A spraying drone needs a lid over its electronics that keeps out rain, mist and sun, and 300 are wanted a year. Measured from the drone's axis and the lid's rim, the rim presses on a 6 mm wide sponge strip following a hexagon 358 mm across flats with a lug over each of six arms, 220 mm out and 48 mm wide at its end; 30 mm arm tubes leave through rubber grommets 38 mm wide, their axes 16 mm above the rim and every 60° from +x, and three M3 posts end 55.9 mm up at (±118, 118) and (0, -154). Inside, an antenna at (-48, -145) is 50 mm wide up to 57 mm and narrows to 38 mm at its top, 62 mm up, while the blades turn no nearer than 350 mm from the axis.

One large, thin, weatherproof shell at 300 a year suits vacuum forming, with a single raised tool. ASA stands up to sunlight without paint. The 3 mm sheet ends up about 2.1 mm thick.

The posts set a deck 58 mm above the rim, whose underside meets them at 55.9 mm. The antenna is taller than that, so the roof rises into two wings, one each side of a valley. They are 75 mm high at mid-length and about 68 mm over the antenna. The valley widens into the low rear deck and holds all three screw points.

Walls lean 3° and edges are rounded to 5 mm, so the shell comes off its tool. Routed notches 38 mm wide, round above each arm, run down to the rim. The cover therefore lifts straight off with the arms in place. Three 4.5 mm holes take its screws.

CAD program (CadQuery, mm):

```python
"""Cover."""

from math import cos, radians, sin, tan
import cadquery as cq

ARM_Z = 428
ARMS = range(6)
ARM_STEP = 60
M4_CLEAR = 4.5
POSTS = [(118, 118), (-118, 118), (0, -154)]
COVER_Z, COVER_WALL, COVER_DRAFT, COVER_EDGE = 412, 2.1, 3, 5  # the wall: 3 mm sheet, as formed
COVER_FLAT, LUG_R, LUG_TIP, LUG_ROOT = 179, 220, 24, 41
DECK_H, WING_H, WING_RISE = 58, 75, 0.045
VALLEY = [(4, -230), (50, 28), (230, 139), (230, 260)]
NOTCH_D = 38


def swung(point, angle):
    c, s = cos(radians(angle)), sin(radians(angle))
    return point[0] * c - point[1] * s, point[0] * s + point[1] * c


def mirrored(half):
    return [*half, *[(-x, y) for x, y in half[::-1]]]


def shifted(points, inset):
    """A polygon, anticlockwise, with each side moved in by inset."""
    if sum(a[0] * b[1] - a[1] * b[0] for a, b in zip(points, points[1:] + points[:1])) < 0:
        points = points[::-1]
    out = []
    for a, b, c in zip(points[-1:] + points, points, points[1:] + points[:1]):
        u = (cq.Vector(b) - cq.Vector(a)).normalized()
        v = (cq.Vector(c) - cq.Vector(b)).normalized()
        way = cq.Vector(-u.y - v.y, u.x + v.x) * (1 / (1 + u.dot(v)))
        out.append((b[0] + way.x * inset, b[1] + way.y * inset))
    return out


def drafted(points, z0, z1, angle, inset=0):
    """A polygon's prism from z0 to z1 whose sides lean in by angle."""
    first = [(*p, z0) for p in shifted(points, inset)]
    last = [(*p, z1) for p in shifted(points, inset + abs(z1 - z0) * tan(radians(angle)))]
    sides = zip(first, first[1:] + first[:1], last[1:] + last[:1], last)
    faces = [
        cq.Face.makeFromWires(cq.Wire.makePolygon(corners, close=True))
        for corners in (first[::-1], last, *sides)
    ]
    return cq.Workplane(obj=cq.Solid.makeSolid(cq.Shell.makeShell(faces)))


def body_plan():
    root = (COVER_FLAT - LUG_ROOT * sin(radians(30))) / cos(radians(30))
    return [
        swung(p, k * ARM_STEP)
        for k in ARMS
        for p in ((root, -LUG_ROOT), (LUG_R, -LUG_TIP), (LUG_R, LUG_TIP), (root, LUG_ROOT))
    ]


def cover_form(inset, below=0):
    """The cover as one solid, inset from its skin: a lugged hexagon with two raised wings."""
    body = drafted(body_plan(), -below, WING_H + 15, COVER_DRAFT, inset - below * tan(radians(COVER_DRAFT)))
    roof = cq.Plane((0, 0, WING_H - inset), (1, 0, 0), (0, -WING_RISE, 1))
    above = cq.Workplane(roof).rect(600, 600).extrude(50)
    valley = drafted(mirrored(VALLEY), DECK_H - inset, WING_H + 12, -45, -inset * tan(radians(22.5)))
    return (
        body.cut(above)
        .cut(valley)
        .edges()
        .filter(lambda e: e.Center().z > 1)
        .fillet(COVER_EDGE - inset)
    )


part = cover_form(0).cut(cover_form(COVER_WALL, 2))
for k in ARMS:
    way = cq.Vector(swung((1, 0), k * ARM_STEP))
    notch = (
        cq.Workplane(cq.Plane(way * (LUG_R - 8), (0, 0, 1), way))
        .slot2D(2 * (ARM_Z - COVER_Z) + NOTCH_D, NOTCH_D)
        .extrude(12)
    )
    part = part.cut(notch)

holes = (
    cq.Workplane("XY")
    .workplane(offset=DECK_H)
    .pushPoints(POSTS)
    .circle(M4_CLEAR / 2)
    .extrude(5, both=True)
)

result = part.cut(holes)
```
